Between the hulls of a survey catamaran this part carries the electronics box above and two sensor poles below. Datum: the boat's middle, at the top of the cross beams.

- Beams: 30 mm square, running athwart, centred 100 mm fore and aft; M6 at ±50 and ±140. Their end screws at ±202.5 must stay reachable from above.
- Box: four rubber mounts, 20 mm across, M6 at ±155 athwart and ±60 fore and aft. Box and payload weigh about 15 kg.
- Poles: 30 mm, upright, 45 mm fore and aft, tops 2 mm below datum. Their leads leave upward.
- Pole clamps: outer faces 67 mm fore and aft, 64 wide, 20 high, centred 15 and 54 mm down. Each has M5 screws at ±20 and a 4 mm locating pin in the middle. At each height the inner halves of the fore and aft clamps are one piece, an acetal bridge that ties the two poles together.
- A knock of 200 N, fore or aft, strikes a pole 231 mm down.
- Spray; 20 a year.

The box needs a level surface and the clamps need two upright ones. I cut both from one 3 mm sheet of 5052-H32, 344 × 230 mm, and powder coat it.

Two tabs, 72 mm wide, are turned down out of the middle. Flat, each takes about 72 mm, so both fit in the 148 mm opening that they leave. The sensor leads rise through that same opening. Relief slots 3 mm wide free the ends of the bends.

The tabs' inner faces stand 67 mm from the middle, against the clamps. The upper clamps sit directly under the bends, so little of each tab is free to flex. Close 4.2 mm holes for the pins fix the clamps' place.

The bridges make the two tabs work as a pair, so a 200 N knock gives 200 × 231 / 137 = 337 N up at one tab and down at the other. The lifted tab bends the sheet as far as the beam screws, 31.5 mm away: on 72 mm of sheet that is at most 98 MPa, and the alloy yields near 190 MPa. Two rounded windows lighten the sides.

CAD program (build123d, mm):

```python
"""Tray."""

import math
from build123d import *

def across(x, *ys): return [(side * x, y) for y in ys for side in (-1, 1)]


def corners(x, y): return across(x, -y, y)


def mirrored(half): return half + [(-x, *rest) for x, *rest in half[::-1]]


CLEAR = {3: 3.4, 4: 4.5, 5: 5.5, 6: 6.6, 8: 9}  # clearance holes by thread
THIN = 3
MEDIUM = 4
BEND_R = {THIN: 4, MEDIUM: 5}
DECK = 280
BEAM = 30
BEAM_Y = 100
TRAY_BOLT_XS = (-140, -50, 50, 140)
BEAM_Z = DECK + MEDIUM
TRAY, TRAY_Z, TRAY_LIGHTENING = (344, 230), BEAM_Z + BEAM, (96, 80, 120)
TAB, TAB_RELIEF = (72, 64), 3
POLE_Y = 45
CLAMP = (64, 22, 20)
CLAMP_ZS = (BEAM_Z + BEAM / 2, 260)
CLAMP_BOLT_X = 20
PIN_D = 4
TAB_Y = POLE_Y + CLAMP[1] + THIN + BEND_R[THIN]
MOUNTS = corners(155, 60)


def rounded(points):
    """A face through points (x, y) or (x, y, corner radius)."""
    with BuildSketch() as sketch:
        Polygon(*[p[:2] for p in points], align=None)
        for x, y, *r in points:
            if r and r[0] > 0:
                fillet(sketch.vertices().sort_by_distance((x, y, 0))[0], r[0])
    face = sketch.sketch_local.face()
    return face if face.normal_at().Z > 0 else -face


def fold(edge, width, angle, sheet, flange):
    """A bend that starts at edge (x along it, y outward), and the flange behind it."""
    axis = Axis((0, 0, sheet + BEND_R[sheet] if angle > 0 else -BEND_R[sheet]), (math.copysign(1, angle), 0, 0))
    with BuildPart() as bent:
        revolve(Plane.XZ * rounded([(-width / 2, 0), (width / 2, 0), (width / 2, sheet), (-width / 2, sheet)]), axis, abs(angle))
        add(Solid.extrude(flange, (0, 0, sheet)).rotate(axis, abs(angle)))
    return edge * bent.part


def tray_blank():
    with BuildSketch() as blank:
        RectangleRounded(*TRAY, 10)
        Rectangle(TAB[0] + 2 * TAB_RELIEF, 2 * TAB_Y, mode=Mode.SUBTRACT)
        with Locations(*across((TAB[0] + TAB_RELIEF) / 2, 0)):
            SlotOverall(2 * (TAB_Y + 1.5 * TAB_RELIEF), TAB_RELIEF, rotation=90, mode=Mode.SUBTRACT)
        with Locations(*across(TRAY_LIGHTENING[0], 0)):
            RectangleRounded(*TRAY_LIGHTENING[1:], 20, mode=Mode.SUBTRACT)
        with Locations(*MOUNTS, *[(x, y) for x in TRAY_BOLT_XS for y in (-BEAM_Y, BEAM_Y)]):
            Circle(CLEAR[6] / 2, mode=Mode.SUBTRACT)
    return blank.sketch


def tray_folds():
    """Two tabs turned down out of the middle carry the pole clamps."""
    with BuildSketch() as tab:
        add(rounded(mirrored([(TAB[0] / 2, 0), (TAB[0] / 2, TAB[1], 4)])))
        with Locations(*[(0, TRAY_Z - BEND_R[THIN] - z) for z in CLAMP_ZS]):
            Circle(PIN_D / 2 + 0.1, mode=Mode.SUBTRACT)
            with Locations(*across(CLAMP_BOLT_X, 0)):
                Circle(CLEAR[5] / 2, mode=Mode.SUBTRACT)
    return [(Rot(0, 0, turn) * Pos(0, -TAB_Y), TAB[0], -90, THIN, tab.sketch.face()) for turn in (0, 180)]


with BuildPart() as tray:
    extrude(tray_blank(), THIN)
    add([fold(*f) for f in tray_folds()])

result = tray.part
```
